Two small powered doors in a vending machine hang on toothed belts, and this bracket holds the pulley at either end of each belt: 4,800 a year. The pulley is 36 mm across its flanges, which lie 5 to 18 mm off the wall; at the drive end its 22 mm hub reaches out to 25 mm. At the drive end, M4 wall studs stand 12 mm either side of the belt's middle and 39 mm beyond the shaft. The gear motor's face is 30 mm off the wall. It has a 13 mm boss, and M4 threads 15 mm either side, 13 mm from the shaft toward the studs and 35 mm the other way. At the idler end the same stud pair lies 67 mm beyond an M6 axle, which needs at least 5 mm of travel to tension the belt. The shaft load is up to 80 N toward the other pulley.

I make one bracket do both jobs, since 4,800 of one piece need one program and one stock bin. It carries both hole patterns and is simply turned over at the idler end.

The shape is a Z folded from 3 mm DC01 steel, 46 mm wide: a foot on the wall, a short shelf, and a web parallel to the wall. The web's inner face is 27 mm out, 2 mm clear of the drive pulley's hub, and its outer face is the motor's seat at 30 mm. The heads of the motor's screws stand 2.2 mm high on the inner face, 5 mm to the side of the hub and well short of the flanges. The shelf passes 6 mm beyond the pulley's flange.

The web has a 14 mm hole for the boss, four 4.5 mm motor holes and a slot 14 x 6.6 mm, which gives the 6 mm axle 8 mm of travel. The belt pulls 17 mm from the web's middle, so 80 N gives 1.4 N m and at most about 28 MPa, beside the 14 mm hole at the idler end. Tumbling breaks the laser edges before zinc plating.

The part in CadQuery (millimetres):

```python
"""Lift bracket."""

import cadquery as cq

CLEAR = {3: 3.4, 4: 4.5, 5: 5.5, 6: 6.6, 8: 9}  # clearance holes by thread
LIFT_HIGH = 30
LIFT_W = 46
LIFT_T = 3
LIFT_STUDS, IDLER_Z = [(-12, 39), (12, 39)], -28  # on the bracket, which carries the motor or, turned over, the idler
WORM_HOLES = [(u * 15, z) for u in (-1, 1) for z in (-35, 13)]

web = LIFT_HIGH - LIFT_T
r_in, r_out = LIFT_T, 2 * LIFT_T  # bend radii

# section of the folded sheet
bracket = (
    cq.Workplane("YZ", origin=(-LIFT_W / 2, 0, 0))
    .moveTo(0, 48)
    .lineTo(0, 24 + r_out)
    .tangentArcPoint((r_out, -r_out))
    .lineTo(web - r_in, 24)
    .tangentArcPoint((r_in, -r_in))
    .lineTo(web, -42)
    .lineTo(LIFT_HIGH, -42)
    .lineTo(LIFT_HIGH, 24 + LIFT_T - r_out)
    .tangentArcPoint((-r_out, r_out))
    .lineTo(LIFT_T + r_in, 24 + LIFT_T)
    .tangentArcPoint((-r_in, r_in))
    .lineTo(LIFT_T, 48)
    .close()
    .extrude(LIFT_W)
)

studs = cq.Workplane("XZ").pushPoints(LIFT_STUDS).circle(CLEAR[4] / 2).extrude(-LIFT_T)

front = cq.Plane(origin=(0, web, 0), xDir=(1, 0, 0), normal=(0, -1, 0))
worm_holes = cq.Workplane(front).pushPoints(WORM_HOLES).circle(CLEAR[4] / 2).extrude(-LIFT_T)
bore = cq.Workplane(front).circle(14 / 2).extrude(-LIFT_T)
# the idler slides here to tighten the belt
slot = cq.Workplane(front).center(0, IDLER_Z).slot2D(14, CLEAR[6], 90).extrude(-LIFT_T)

result = bracket.cut(studs).cut(worm_holes).cut(bore).cut(slot)
```
